Design the turning member of a quarter-turn argon valve on a vacuum chamber. All heights are from the axis of its two 3 mm ports.
- Soft liner: 7.96 mm bore, from -6 to 6 mm, with passages in line with the ports.
- Body above: a roof at 6 mm, then a 6 mm bore up to the neck's top at 27.5 mm. The body is open below for assembly.
- Support from below: a 6 mm pin, its top at -7.15 mm.
- Stops: the neck's top is cut away over a quarter, down to 24.5 mm. A spring pin, 2 x 8 mm, centred at 26 mm, strikes the two walls. It points along the flow when the valve is open.
- Handle: a 4.8 mm square socket from 28 to 39.3 mm.
- A hand's full torque against the stops is 1.2 N m.
- Neither pressure nor a pull on the handle may draw it out upward.
- Argon and ethanol vapour. 30 a year.

The part goes in from below. Its 8 mm plug can't follow the 5.95 mm stem through the 6 mm bore, so neither pressure nor a pull on the handle draws it out.

The plug runs from -7 to 5.85 mm. That leaves 0.15 mm to the roof and to the pin below, so it turns freely between them and only the liner grips it. It is 0.04 mm larger than the liner's bore. A 3 mm cross passage matches the ports.

The 2 mm hole for the stop pin is drilled parallel to that passage, so the pin shows the flow's direction and the stops fall at fully open and fully shut.

From 28 to 39 mm the stem is milled to a 4.5 mm square for the handle. There 1.2 N m gives about 63 MPa (1200 N mm / (0.208 x 4.5³ mm³)), which 316L carries easily.

Stem and plug are turned in one chucking, so they run true to each other in bore and liner.

CAD program (CadQuery, mm):

```python
"""Vent plug. The square on its stem takes the handle's torque."""

import cadquery as cq

EDGE = 0.3
SHANK_PLAY = 0.05
VENT_PASSAGE = 3
VENT_ROOF = 6
VENT_PLUG_D = 8
VENT_PLUG_Z = -7
PLUG_FLOAT = 0.15
VENT_STEM_D = 6
VENT_SQUARE = 4.5
STOP_PIN_Z = 26
STOP_PIN_D = 2
HANDLE_Z = 28
VENT_STEM_TOP = 39


def bar(d, z0, z1, edge):
    """A round length along z, with both edges broken."""
    return (
        cq.Workplane("XY", origin=(0, 0, z0))
        .circle(d / 2)
        .extrude(z1 - z0)
        .edges("%CIRCLE")
        .chamfer(edge)
    )


plug = bar(VENT_PLUG_D, VENT_PLUG_Z, VENT_ROOF - PLUG_FLOAT, EDGE)
stem = bar(VENT_STEM_D - SHANK_PLAY, 0, VENT_STEM_TOP, EDGE)

passage = cq.Workplane("XZ").circle(VENT_PASSAGE / 2).extrude(VENT_PLUG_D, both=True)
stop_pin = (
    cq.Workplane("XZ", origin=(0, 0, STOP_PIN_Z))
    .circle(STOP_PIN_D / 2)
    .extrude(VENT_STEM_D, both=True)
)
around_square = (
    cq.Workplane("XY", origin=(0, 0, HANDLE_Z))
    .circle(VENT_STEM_D)
    .rect(VENT_SQUARE, VENT_SQUARE)
    .extrude(VENT_STEM_TOP - HANDLE_Z)
)

result = plug.union(stem).cut(passage).cut(stop_pin).cut(around_square)
```
